This part holds the lower cable clamp of a pole-top fuse cutout. It also stops the fuse holder when it drops and swings too far.

Put the datum on the arm bolt's axis, at the part's top face, where it is bolted up under a copper strip. Hinge walls 40.8 mm apart should keep it from turning. The cable clamp's bolt crosses 16.7 mm inward and 38.7 below, its axis 6 degrees off level; the clamp fits a 40 mm wide strip. Both bolts are M10 carriage bolts with small heads, 20 mm across, and short square necks, 4 mm long, tightened from the nut side only.

The overswinging holder comes up from below and must be stopped 62 mm below the datum. It strikes with an estimated 1.4 kN, up to 5 mm outward of the arm bolt's axis.

20,000 a year, outdoors, no maintenance.

The blow decides the steel. It acts upward, about 22 mm outside the leg at the clamp bolt. There 30 N m meets a section of 40 × 4.76 mm less an 11 mm hole, which gives about 280 MPa. S235 would bend; S355 holds.

I stamp the strap from 4.76 mm strip and galvanise it. It runs flat under the arm, turns down into a leg leaning 6 degrees, and ends in a foot turned back outward, whose underside is the stop, 62 mm down. The bends have 6.8 mm inside radii.

Both bolt holes are 11 mm square and hold the necks of the carriage bolts, so one spanner is enough. The 40 mm width suits the clamp and leaves 0.4 mm to each hinge wall. A 6 mm slot runs round the heel; with 34 mm of width left there, the blow gives about 220 MPa.

The part in build123d (millimetres):

```python
"""Lower strap.

The origin is on the arm bolt's axis, at the top of the copper strip: 1.21 above the datum, which is the strap's top face. +x points inward, +z up.
"""

from math import cos, radians, sin
from build123d import *

def step(start, length, angle):
    """The point that lies a length from start, at an angle from +x."""
    return start[0] + length * cos(radians(angle)), start[1] + length * sin(radians(angle))


BOLT_SQUARE = 11
STRAP_T, STRAP_R, STRAP_CORNER = 4.76, 6.8, 3
STRAP_W = 40
COPPER_T = 1.21
LOWER_KNEE, LOWER_SLANT, LOWER_DROP, LOWER_CLAMP, LOWER_LAP, LOWER_FOOT = 20.5, 6, 57.5, 36.5, -15, -5
FOOT_SLOT_W, FOOT_SLOT_UP, FOOT_SLOT_OUT = 6, 8, 11


def spot(point, y=0):
    return Pos(point[0], y, point[1])


DOWN = -90 - LOWER_SLANT
STRAP_KNEE = (LOWER_KNEE, -COPPER_T - STRAP_T / 2)
STRAP_HEEL = step(STRAP_KNEE, LOWER_DROP, DOWN)
LOWER_STRAP = [(LOWER_LAP, STRAP_KNEE[1]), (*STRAP_KNEE, STRAP_R), (*STRAP_HEEL, STRAP_R), (LOWER_FOOT, STRAP_HEEL[1])]
FOOT_SLOT = [step(STRAP_HEEL, -FOOT_SLOT_UP, DOWN), STRAP_HEEL, step(STRAP_HEEL, FOOT_SLOT_OUT, 180)]
LOWER_BOLT = step(STRAP_KNEE, LOWER_CLAMP, DOWN)
LOW_CLAMP = spot(LOWER_BOLT) * Rot(0, -DOWN, 0) * Pos(0, 0, -STRAP_T / 2)
UP = (Align.CENTER, Align.CENTER, Align.MIN)


def outline(points):
    """A face through the points, rounded where a point has a radius."""
    with BuildSketch(mode=Mode.PRIVATE) as face:
        with BuildLine():
            Polyline([p[:2] for p in points], close=True)
        make_face()
        for radius in sorted({p[2] for p in points if p[2:]}):
            corners = [Vector(p[:2]) for p in points if radius in p[2:]]
            fillet([v for v in face.vertices() if Vector(v) in corners], radius)
    return face.sketch


def band(path, thickness):
    """The edge view of a strip that is bent along a middle line."""
    ways = [(Vector(b[:2]) - Vector(a[:2])).normalized() for a, b in zip(path, path[1:])]
    sides = {1: [], -1: []}
    for point, before, after in zip(path, [ways[0], *ways], [*ways, ways[-1]]):
        mitre = Vector(0, 0, 1).cross(before + after) / (1 + before.dot(after))
        for side, edge in sides.items():
            corner = Vector(point[:2]) + mitre * side * thickness / 2
            outer = before.cross(after).Z * side < 0
            edge.append((corner.X, corner.Y, *[r + thickness * outer for r in point[2:]]))
    return outline(sides[-1] + sides[1][::-1])


def strip(path, thickness, width, corner=STRAP_CORNER):
    """A bent strip with rounded ends."""
    with BuildPart(mode=Mode.PRIVATE) as part:
        with BuildSketch(Plane.XZ):
            add(band(path, thickness))
        extrude(amount=width / 2, both=True)
        ends = [Vector(p[0], y, p[1]) for p in (path[0], path[-1]) for y in (-width / 2, width / 2)]
        fillet([e for e in part.edges() if any((e.center() - end).length < 0.01 for end in ends)], corner)
    return part.part


def terminal_strap(path, clamp):
    """A strap with square holes for the necks of its two carriage bolts."""
    with BuildPart(mode=Mode.PRIVATE) as strap:
        add(strip(path, STRAP_T, STRAP_W))
        with Locations(Pos(0, 0, path[0][1] - STRAP_T / 2), clamp):
            Box(BOLT_SQUARE, BOLT_SQUARE, STRAP_T, align=UP, mode=Mode.SUBTRACT)
    return strap.part


with BuildPart() as strap:
    add(terminal_strap(LOWER_STRAP, LOW_CLAMP))
    with BuildSketch(Plane.XZ):
        add(band(FOOT_SLOT, 2 * STRAP_T))
    extrude(amount=FOOT_SLOT_W / 2, both=True, mode=Mode.SUBTRACT)

result = strap.part
```
